On the right side of a demolition robot, a low fender of 20 mm round bar keeps rubble off the deck. What is missing is the piece that joins it to the deck's upright side, a 4 mm sheet 82 mm high with a stiffener behind. From the centre of the joint, the stiffener has M8 threads 20 mm ahead and 18 mm up, and 20 mm behind and 18 mm down. The fender's stay crosses the centre at 44 degrees to the level, rising to the rear, and is to be welded on. Rubble can press down with 1 kN at the fender's front end, 162 mm ahead of the centre. The fender gets bent in service and is replaced whole. 150 a year.

Because the fender is replaced whole, the foot has to unbolt from outside while the stay is welded to it for good. A flat plate does both: 72 x 60 mm, 6 mm thick, laser-cut from S355, with 8 mm corner radii. It fits the height of the deck's side.

The two 9 mm holes lie on one diagonal and the stay on the other. Each screw is then 27 mm from the bar's axis, and about 10 mm stays free between its head and the bar for the weld and the key.

A load of 1 kN at 162 mm turns the foot with 162 N m. Over the 54 mm between the screws that is 3.0 kN on each, plus half the load itself, which two M8 screws carry. More screws would only make the change slower.

CAD program (CadQuery, mm):

```python
"""Fender foot."""

import cadquery as cq

HOOP_FLANGE_T = 6
FENDER_PLATE = (-36, 36, -30, 30, 8)
FENDER_SCREWS = [(-20, -18), (20, 18)]
CLEAR = {3: 3.4, 4: 4.5, 6: 6.6, 8: 9, 10: 11, 12: 13.5, 20: 20.5}

x0, x1, y0, y1, r = FENDER_PLATE
t = HOOP_FLANGE_T

result = (
    cq.Workplane("XZ")
    .center((x0 + x1) / 2, (y0 + y1) / 2)
    .rect(x1 - x0, y1 - y0)
    .extrude(t / 2, both=True)
    .edges("|Y")
    .fillet(r)
    .faces("<Y")
    .workplane(origin=(0, 0, 0))
    .pushPoints(FENDER_SCREWS)
    .hole(CLEAR[8])
)
```
